Two of a quadcopter's four folding arms, front right and rear left; 200,000 a year. x runs from pivot to rotor, and the arm folds 133° toward +y. Heights are from the ground.

- Turns on a journal between faces at 25.9 and 36.05, 7 mm at its foot and narrowing upward by 0.55° a side.
- Open stop: a flat wall 5.3 behind the pivot, from y −6.8 outward.
- Rotor axis at x 48, with a gear of radius 11.8 at heights 36.2 to 38.2. The motor stands 13.5 inboard.
- A drive carrier enters from below: plate radius 13.05, top at 34.8, with ears 26 to 27 high at radius 11.2, ±55° from outward. Over each ear a pocket 4.1 wide, open upward and outward, takes a boss of the arm. A disc 8.6 across stands 0.7 above the plate, about the motor's axis.
- A cover closes the underside at 26, with screws through the ears and at x 23.5. From the latter a sprung tongue, 1.5 thick and 4.8 wide at its nose, runs into the root as far as x 6.8; bent up by 0.45, it holds the arm open or folded, and it lifts by another 0.5 as the arm turns. The cover's key, up to 32.65, fills a notch in the pod's outer wall, about ±34° from outward.
- Motor leads, with a 3.7 x 1.2 plug on, leave upward beside the journal.
- The neighbouring arm's rotor axis passes at 30.
- Loads: 40 N along −y at the rotor; 0.8 N lift; 20 N upward on the foot under the motor, which the cover passes on to the arm.
- Assemblers must recognise its hand.

I make the arm an ABS channel, open below, so the carrier, the motor and its leads go in from below and the mould opens straight. The 40 N push makes 1,920 N mm at the pivot. In the beam, 16 wide and 10 deep, each 1.5 mm side wall carries about 100 N, or 7 MPa. The foot's 20 N, 34.5 out, makes 690 N mm at the pivot, and some 8 MPa at the lower edges of these walls where the beam leaves the root. The root is squared off on one side into a heel, which meets the stop with some 260 N; ribs tie it to the hub.

The bore has 0.15 mm of play on the journal. Beside it a curved slot, 1.8 wide, lets the flat plug through.

The pod's radius is 14.5, which leaves 1 mm when two arms pass. A narrow ledge inside it locates the carrier from above, and the rim rises to 39.4 to shield the gear's teeth. Blends of 5 mm join beam and pod. Bosses with cored pilots take the cover's screws. One raised bar on top marks this hand.

The part in FreeCAD (millimetres):

```python
"""Arm A. Front right and rear left."""

import math
import FreeCAD as App
import Part
from FreeCAD import Vector

WALL = 1.2
THIN = 1.0
RIB = 1.0
CORE_DRAFT = 0.75  # bosses, ribs and bores
SHUT_OFF = 3  # edges of openings at which the core shuts on the cavity
ARM = 48  # pivot to rotor; the two pods of one side pass each other by 1 as they fold
FOLD = 133  # open to folded
ARM_BOTTOM, ARM_TOP = 26, 36
HINGE_PLAY = 0.15
JOURNAL_D = 7
JOURNAL_DRAFT = 0.55
COLLAR_D = 9.2
HEEL = 5.3  # the open stop, behind the pivot
TONGUE_T = 1.5
TONGUE_NOSE = 4.8
ROOT_R, ARM_TAPER, ARM_EDGE, ARM_DRAFT = 8, 0.8, 1.3, 1
BEAM_WALL, POD_BLEND = 1.5, 5
POD_R, POD_TOP, WELL_R = 14.5, 39.4, 12.6
LOBE_R, LOBE_WELL_R, LOBE_BLEND = 6.2, 4.4, 3
LEDGE = ARM_TOP - WALL
VENT_R, VENT_SPAN = 8.6, (7, 41)  # two curved slots about the motor
KEY_SPAN, KEY_TOP = 38, 33  # the cover's key in the pod's wall
WIRE_SLOT_R, WIRE_SLOT_W, WIRE_SLOT_SPAN = 5.65, 1.8, 50  # passes a motor's plug with its leads in it
MARK_X, MARK = 22.5, (0.8, 2.6, 0.25)  # one bar or two, as the arm's propeller has one pip or two
ROOT_RIBS = (-55, -125, 180)
BEAM_SCREW = 23.5  # at the tongue's root
POD_SCREW_R, POD_SCREWS, POD_SEAT = 11.2, (55, -55), ARM_BOTTOM - WALL
EAR_TOP = ARM_BOTTOM + THIN  # the pod's screws clamp the carrier's ears between cover and arm
MODULE = 0.3
PINION_TEETH = 13
GEAR_TEETH = 77
CENTRES = MODULE * (PINION_TEETH + GEAR_TEETH) / 2
MOTOR_X = ARM - CENTRES
PILOT = 1.35
PILOT_DEPTH = 4.8
BOSS_D = 3.8


def tan(degrees):
    return math.tan(math.radians(degrees))


def polar(radius, degrees, x=0.0):
    return (x + radius * math.cos(math.radians(degrees)), radius * math.sin(math.radians(degrees)))


def rectangle(x0, x1, y0, y1):
    return [(x0, y0), (x1, y0), (x1, y1), (x0, y1)]


def arc(a, b, c):
    """An arc from a through b to c."""
    return Part.Arc(a, b, c).toShape()


def short_arc(a, b, centre):
    """The shorter arc from a to b about centre."""
    return arc(a, centre + (a + b - centre * 2).normalize() * (a - centre).Length, b)


def outline(points, z, inset=0.0):
    """A counter-clockwise polygon at height z, each side moved inward by inset."""
    corners = [Vector(*p, z) for p in points]
    normals = [Vector(0, 0, 1).cross((b - a).normalize()) for a, b in zip(corners, corners[1:] + corners[:1])]
    moved = [c + (m + n) * (inset / (1 + m.dot(n))) for c, m, n in zip(corners, normals[-1:] + normals, normals)]
    return Part.makePolygon(moved + moved[:1])


def skin(wires):
    return Part.makeLoft(wires, True, True)


def block(points, z0, z1, draft=CORE_DRAFT):
    """A prism with this outline at z0 that narrows toward z1; a negative draft widens it."""
    return skin([outline(points, z0), outline(points, z1, (z1 - z0) * tan(draft))])


def post(d, z0, z1, draft=CORE_DRAFT):
    """A round post of diameter d at z0 that narrows toward z1; a negative draft widens it."""
    return Part.makeCone(d / 2, d / 2 - (z1 - z0) * tan(draft), z1 - z0, Vector(0, 0, z0))


def pilot(z0, z1, d=PILOT):
    """The cored hole for a thread-forming screw, with its mouth at z0."""
    return post(d + 0.08, z0, z1)


def paddle(radius, end, flare, z, heel=0.0):
    """A round end about the origin and two tangent sides that run to x = end. heel squares the right side off."""
    x, y = -radius * math.sin(math.radians(flare)), radius * math.cos(math.radians(flare))
    a, b = Vector(x, y, z), Vector(x, -y, z)
    half = y + (end - x) * tan(flare)
    corners = [b, Vector(end, -half, z), Vector(end, half, z), a]
    if heel:
        corners[:1] = [Vector(-heel, -math.sqrt(radius**2 - heel**2), z), Vector(-heel, b.y + heel * tan(flare), z)]
    lines = [Part.makeLine(p, q) for p, q in zip(corners, corners[1:])]
    return Part.Wire([*lines, arc(a, Vector(-radius, 0, z), corners[0])])


def beam(levels, heel=True):
    """The arm's beam from root to pod, through levels of (z, inset)."""
    return skin([paddle(ROOT_R - inset, ARM - 4, -ARM_TAPER, z, HEEL - inset if heel else 0) for z, inset in levels])


def sector(span, radius):
    return [(ARM + 3, 0), polar(radius, -span, ARM), (ARM + radius, 0), polar(radius, span, ARM)]


def pod_screws():
    """Where the cover is screwed to the pod, with x pointing outward."""
    return [App.Placement(Vector(*polar(POD_SCREW_R, a, ARM), 0), App.Rotation(Vector(0, 0, 1), a)) for a in POD_SCREWS]


def cover_screws():
    """The seats of the cover's three screws."""
    return [Vector(BEAM_SCREW, 0, ARM_BOTTOM), *(place.multVec(Vector(0, 0, POD_SEAT)) for place in pod_screws())]


def arm_room():
    """All that is hollowed out of the arm from below."""
    bore = JOURNAL_D + HINGE_PLAY
    room = beam(((ARM_BOTTOM, BEAM_WALL), (LEDGE - 0.8, BEAM_WALL + 0.13), (LEDGE, BEAM_WALL + 0.7)), heel=False)
    room = room.cut(post(2 * ROOT_R - 0.1, ARM_BOTTOM, ARM_TOP, -0.55))  # the root's ring runs on inside the beam
    levels = ((ARM_BOTTOM, WALL), (LEDGE - 0.6, WALL + 0.13), (LEDGE, WALL + 0.3))
    room = room.fuse(skin([Part.Wire(Part.makeCircle(ROOT_R - inset, Vector(0, 0, z))) for z, inset in levels]))
    room = room.fuse(block(rectangle(5.5, 9, -TONGUE_NOSE / 2 - 0.6, TONGUE_NOSE / 2 + 0.6), ARM_BOTTOM, LEDGE - 1, ARM_DRAFT))  # way for the leads and the tongue
    room = room.cut(post(COLLAR_D, ARM_BOTTOM, ARM_TOP, -0.55))
    for a in ROOT_RIBS:  # tie the heel and the ring to the hub
        rib = block(rectangle(bore / 2, ROOT_R - 0.6, -0.55, 0.55), ARM_BOTTOM, ARM_TOP, -0.55)
        room = room.cut(rib.rotated(Vector(0, 0, 0), Vector(0, 0, 1), a))
    room = room.fuse(post(bore, ARM_BOTTOM, ARM_TOP, JOURNAL_DRAFT))
    room = room.fuse(Part.makeCone(bore / 2 + 0.25, bore / 2 - 0.25, 0.5, Vector(0, 0, ARM_BOTTOM)))  # lead-in
    room = room.fuse(post(2 * (POD_R - WALL), ARM_BOTTOM, LEDGE, ARM_DRAFT).translated(Vector(ARM, 0, 0)))
    for place in pod_screws():
        rib = block(rectangle(0, POD_R - POD_SCREW_R - 0.8, -1.4, 1.4), EAR_TOP, ARM_TOP, -CORE_DRAFT)
        room = room.cut(rib.transformed(place.toMatrix()))
    for side, z in ((-1, ARM_BOTTOM + TONGUE_T + 0.5), (1, LEDGE - 2.4)):  # brace the tongue's boss; the leads pass under the short one
        room = room.cut(block(rectangle(BEAM_SCREW - RIB / 2, BEAM_SCREW + RIB / 2, *sorted((0, side * ROOT_R))), z, ARM_TOP, -0.55))
    for seat, face in zip(cover_screws(), (ARM_BOTTOM + TONGUE_T, EAR_TOP, EAR_TOP)):
        axis = Vector(seat.x, seat.y, 0)
        room = room.cut(post(BOSS_D, face, ARM_TOP, -CORE_DRAFT).translated(axis))
        room = room.fuse(pilot(face, face + PILOT_DEPTH + 0.8).translated(axis))
    return room.fuse(block(sector(KEY_SPAN, 20), ARM_BOTTOM, KEY_TOP, SHUT_OFF))


def pod_outline(radius, z, inset=0.0):
    """The pod's rim with the motor's lobe, blended into each other."""
    pod, lobe, near, far = Vector(ARM, 0, z), Vector(MOTOR_X, 0, z), LOBE_R + LOBE_BLEND, radius + LOBE_BLEND
    x = (CENTRES**2 + near**2 - far**2) / (2 * CENTRES)
    blends = [lobe + Vector(x, side * math.sqrt(near**2 - x**2), 0) for side in (1, -1)]
    on_pod, on_lobe = ([centre + (blend - centre).normalize() * (r - inset) for blend in blends] for centre, r in ((pod, radius), (lobe, LOBE_R)))
    return Part.Wire([
        arc(on_pod[1], Vector(ARM + radius - inset, 0, z), on_pod[0]),
        short_arc(on_pod[0], on_lobe[0], blends[0]),
        arc(on_lobe[0], Vector(MOTOR_X - LOBE_R + inset, 0, z), on_lobe[1]),
        short_arc(on_lobe[1], on_pod[1], blends[1]),
    ])


def blend_outline(z, inset=0.0):
    """The pod and the end of the beam, blended into each other."""
    pod, radius, half = Vector(ARM, 0, z), POD_R - 0.2, ROOT_R - ARM * tan(ARM_TAPER)
    x = ARM - math.sqrt((radius + POD_BLEND)**2 - (half + POD_BLEND)**2)
    blends = [Vector(x, side * (half + POD_BLEND), z) for side in (1, -1)]
    on_pod = [pod + (blend - pod).normalize() * (radius - inset) for blend in blends]
    on_beam = [Vector(x, side * (half - inset), z) for side in (1, -1)]
    ends = [Vector(ARM / 2 + inset, side * (half - inset), z) for side in (1, -1)]
    return Part.Wire([
        Part.makeLine(ends[1], on_beam[1]),
        short_arc(on_beam[1], on_pod[1], blends[1]),
        arc(on_pod[1], Vector(ARM + radius - inset, 0, z), on_pod[0]),
        short_arc(on_pod[0], on_beam[0], blends[0]),
        Part.makeLine(on_beam[0], ends[0]),
        Part.makeLine(ends[0], ends[1]),
    ])


def curved_slot(radius, start, end, width, x=0.0):
    """A round-ended slot through the arm's top, along an arc about (x, 0)."""
    z, r = ARM_TOP - WALL - 0.6, width / 2

    def at(distance, degrees):
        return Vector(*polar(distance, degrees, x), z)

    middle = (start + end) / 2
    wire = Part.Wire([
        arc(at(radius + r, start), at(radius + r, middle), at(radius + r, end)),
        arc(at(radius + r, end), at(radius, end) + Vector(*polar(r, end + 90), 0), at(radius - r, end)),
        arc(at(radius - r, end), at(radius - r, middle), at(radius - r, start)),
        arc(at(radius - r, start), at(radius, start) + Vector(*polar(r, start - 90), 0), at(radius + r, start)),
    ])
    return Part.Face(wire).extrude(Vector(0, 0, WALL + 0.6))


brim = ARM_TOP - ARM_EDGE
rim_r = POD_R - (brim - ARM_BOTTOM) * tan(ARM_DRAFT)
arm = skin([pod_outline(rim_r, brim), pod_outline(rim_r, POD_TOP, (POD_TOP - brim) * tan(ARM_DRAFT))])
arm = arm.makeFillet(0.6, [e for e in arm.Edges if e.BoundBox.ZMin > POD_TOP - 0.01])
arm = arm.fuse(post(2 * POD_R, ARM_BOTTOM, brim, ARM_DRAFT).translated(Vector(ARM, 0, 0)))
arm = arm.fuse(beam(((ARM_BOTTOM, 0), (brim, 0.13), (ARM_TOP, ARM_EDGE))))
arm = arm.fuse(skin([blend_outline(ARM_BOTTOM), blend_outline(brim, (brim - ARM_BOTTOM) * tan(ARM_DRAFT))]))  # from the beam into the pod
for x, radius in ((ARM, WELL_R), (MOTOR_X, LOBE_WELL_R)):
    arm = arm.cut(post(2 * radius, LEDGE - 0.5, POD_TOP, -ARM_DRAFT).translated(Vector(x, 0, 0)))
arm = arm.cut(arm_room())
for side in (1, -1):
    start, end = sorted((180 + side * (VENT_SPAN[0] + 4), 180 + side * (VENT_SPAN[1] - 4)))
    arm = arm.cut(curved_slot(VENT_R, start, end, 1.2, MOTOR_X))
arm = arm.cut(curved_slot(WIRE_SLOT_R, 180 - (FOLD + WIRE_SLOT_SPAN) / 2, 180 - (FOLD - WIRE_SLOT_SPAN) / 2, WIRE_SLOT_W))
arm = arm.fuse(Part.makeBox(*MARK, Vector(MARK_X - MARK[0] / 2, -MARK[1] / 2, ARM_TOP)))

result = arm.removeSplitter()
Part.show(result)
```
